Two flap doors hold a carton's mouth open while packs are lowered in. Their small rotary drives hang from a carrier plate, and the carrier hangs from two upright sliders. This part joins each slider to the carrier and sets the distance between them. The datum is the slider's rear face.

- The drives reach 70.5 mm forward from the carrier's front face.
- Packs pass as near as 50 mm in front of the datum, placing errors included, and no drive may touch them.
- Slider and carrier overlap over an area 44 mm wide and 38 mm high.
- Load on the pair: 5 kg of drives and doors, with its centre about 200 mm in front of the carrier.
- The joint is permanent, and must keep the two plates parallel.
- Crumbs and wet cloths.
- Fifty a year.

The drives must stay behind the packs, so the carrier has to stand at least 70.5 − 50 = 20.5 mm behind the slider. A common size, 25.4 mm square bar, leaves about 5 mm of clearance.

I use 304, which welds to both plates and needs no paint. The bar is sawn 38.1 mm long. On the 44 mm slider that leaves about 3 mm on each side for the weld.

The overhung doors give about 10 N·m, shared by two spacers. Over a height of 25.4 mm that is about 200 N in each weld, which is little. The bar's own drawn faces set the distance and keep the plates parallel, so no face needs milling. A solid block also has no hollow that would gather crumbs.

The part in CadQuery (millimetres):

```python
"""Carrier spacer, centred on the origin with z up. Its face at y = -12.7 lies on the slider's rear face, and +y points to the carrier."""

import cadquery as cq

TUBE = 38.1
GUIDE_POST = 25.4

result = cq.Workplane("XY").box(TUBE, GUIDE_POST, GUIDE_POST)
```
